A 1600 kg scissor jack for raising a car's axle has two of these arms, one on each side, each joining a roller shaft at the bottom, a cross pin in the middle and a fixed pin at the top. The three 30 mm pins lie in one line, 320 mm apart; a flat plate lies 30 mm below the lower pin's axis, the top beam 30 mm above the upper one's, and there is a gap of 13.5 mm along the pins for the arm. With the jack nearly shut, the ram puts 45 kN of tension into each arm's lower half, while the load presses 3.9 kN across it at the top pin; the yearly number is 800, for a damp garage.

Bending peaks at the middle pin, on top of the tension that runs through the whole lower half, so the arm is a flat bar that is deepest there. It is laser-cut from 12 mm S355 and powder-coated, with no folding or welding.

At the middle it is 72 mm deep. Bending gives 3.9 kN × 320 mm / 9580 mm³ = 130 MPa, and tension 45 kN / 498 mm² = 90 MPa, together about 220 MPa against a yield of 355.

Toward the ends it narrows to 50 mm, which leaves at least 3 mm to the plate below and to the beam. Around the lower hole two walls of about 10.6 mm remain: 45 kN / (2 × 10.6 × 12 mm²) is about 180 MPa. Corners of 24 mm radius make the ends nearly round, so they swing freely. The holes are 30.5 mm, which leaves play for the coating.

CAD program (OpenSCAD, mm):

```openscad
// Outer arm.

$fn = 96;

JACK_HOLE = 30.5;
SCISSOR_R = 320;
SCISSOR_T = 12;

belly = 36;

end = SCISSOR_R + 26;
corner_r = 24;
eps = 0.1;

module outline() {
    hull() {
        // rounded end corners
        offset(r = corner_r)
            offset(delta = -corner_r)
                polygon([
                    [-end, -25], [0, -belly], [end, -25],
                    [end, 25], [0, belly], [-end, 25]
                ]);

        // the belly corners stay sharp
        polygon([[-1, 0], [0, -belly], [1, 0], [0, belly]]);
    }
}

module arm() {
    difference() {
        linear_extrude(height = SCISSOR_T, center = true)
            outline();

        for (x = [-SCISSOR_R, 0, SCISSOR_R])
            translate([x, 0, 0])
                cylinder(d = JACK_HOLE, h = SCISSOR_T + 2 * eps, center = true);
    }
}

arm();
```
